The head of a small toy car is a flat bar with two stick-on eyes. This part holds it up in front of and above the deck.

- Datum: the deck's top, midway between two pilot holes 5 mm apart across the car, for 2.3 mm tapping screws.
- The head bar has a like pair of pilots near its lower end. Their midpoint, on the face that meets this part, lies 9.9 mm forward of the datum and 40.9 mm up.
- From there the bar rises rearwards at 46° to the level. It lies behind and below this part.
- Load: the head weighs about 2 g. If the car rolls right back onto its head, allow 0.35 N from the floor on the bar's tip, 32.5 mm beyond its screws.
- Children will screw other things to it, so holes every 5 mm are wanted along its length.
- 100,000 a year.

A strip that is bent twice reaches the bar without any joint. It is DC01 steel, 10 × 0.5 mm, pierced and bent in a progressive die.

Two bends of 67° add up to 134°, which leaves the end leaning back at the 46° asked for. The lower bend is tight, 0.5 mm inside, and starts 7 mm from the end, clear of the screw heads. The upper one has a 10 mm radius.

One pair of 2.4 mm holes takes the deck screws. Nine more pairs run down from the head end at 5 mm steps along the strip; the top pair holds the bar and the rest are free for the child.

The weakest section is the first pair above the lower bend, where 10 − 2 × 2.4 = 5.2 mm of steel is left. The bar's tip is 62 mm away: at most 0.35 × 62 = 21.7 mN m, over 5.2 × 0.5² / 6 = 0.217 mm³, gives 100 MPa. Soft steel yields at 140 MPa or more.

The model, in CadQuery:

```python
"""Neck. y points forward and z up; the origin lies on the deck's top at the strip's rear end, 2.5 mm behind the brief's datum."""

import math
import cadquery as cq

GRID = 5
SCREW_HOLE = 2.4
STRIP_W, STRIP_T, STRIP_CORNER, BEND_R = 10, 0.5, 1.5, 0.5
NECK_RUNS = ((7, 67, BEND_R), (27.5, 67, 10), (8, 0, 0))  # straight, then bend and its radius
SIDES = (-1, 1)


def k_factor(radius):
    return 0.38 if radius <= STRIP_T else 0.43 if radius <= 3 * STRIP_T else 0.5


def allowance(bend, radius):
    return math.radians(abs(bend)) * (radius + k_factor(radius) * STRIP_T)


def flat_length(runs):
    return sum(straight + allowance(bend, radius) for straight, bend, radius in runs)


def along(runs, s):
    """The place on the strip's underside that lies s along the flat blank."""
    place = cq.Location((0, 0, 0))
    for straight, bend, radius in runs:
        place, s = place * cq.Location((0, min(s, straight), 0)), s - straight
        if s <= 0 or not bend:
            break
        centre = radius + STRIP_T if bend > 0 else -radius
        turn = bend * min(s / allowance(bend, radius), 1)
        place = place * cq.Location((0, 0, centre), (1, 0, 0), turn) * cq.Location((0, 0, -centre))
        s -= allowance(bend, radius)
        if s <= 0:
            break
    return place


def strip_side(runs):
    """The strip seen from its edge."""

    def point(at, z):
        return (along(runs, at) * cq.Location((0, 0, z))).toTuple()[0][1:]

    s = 0
    side = cq.Workplane("YZ", origin=(-STRIP_W / 2, 0, 0)).moveTo(0, 0)
    # forward along the underside
    for straight, bend, radius in runs:
        s += straight
        side = side.lineTo(*point(s, 0))
        if bend:
            arc = allowance(bend, radius)
            side = side.threePointArc(point(s + arc / 2, 0), point(s + arc, 0))
            s += arc
    side = side.lineTo(*point(s, STRIP_T))
    # and back along the top
    for straight, bend, radius in reversed(runs):
        if bend:
            arc = allowance(bend, radius)
            side = side.threePointArc(point(s - arc / 2, STRIP_T), point(s - arc, STRIP_T))
            s -= arc
        s -= straight
        side = side.lineTo(*point(s, STRIP_T))
    return side.close()


def hole_pairs(places, d=SCREW_HOLE):
    return [(side * GRID / 2, s, d) for s in places for side in SIDES]


NECK_HOLES = hole_pairs([GRID / 2] + [flat_length(NECK_RUNS) - GRID * (k + 0.5) for k in range(9)])

strip = strip_side(NECK_RUNS).extrude(STRIP_W)
# only the four corner edges are as short as the strip is thick
strip = strip.edges().filter(lambda e: e.Length() < 1.01 * STRIP_T).fillet(STRIP_CORNER)

for x, s, d in NECK_HOLES:
    place = along(NECK_RUNS, s) * cq.Location((x, 0, -STRIP_T))
    strip = strip.cut(cq.Workplane(cq.Plane(place)).circle(d / 2).extrude(3 * STRIP_T))

result = strip
```
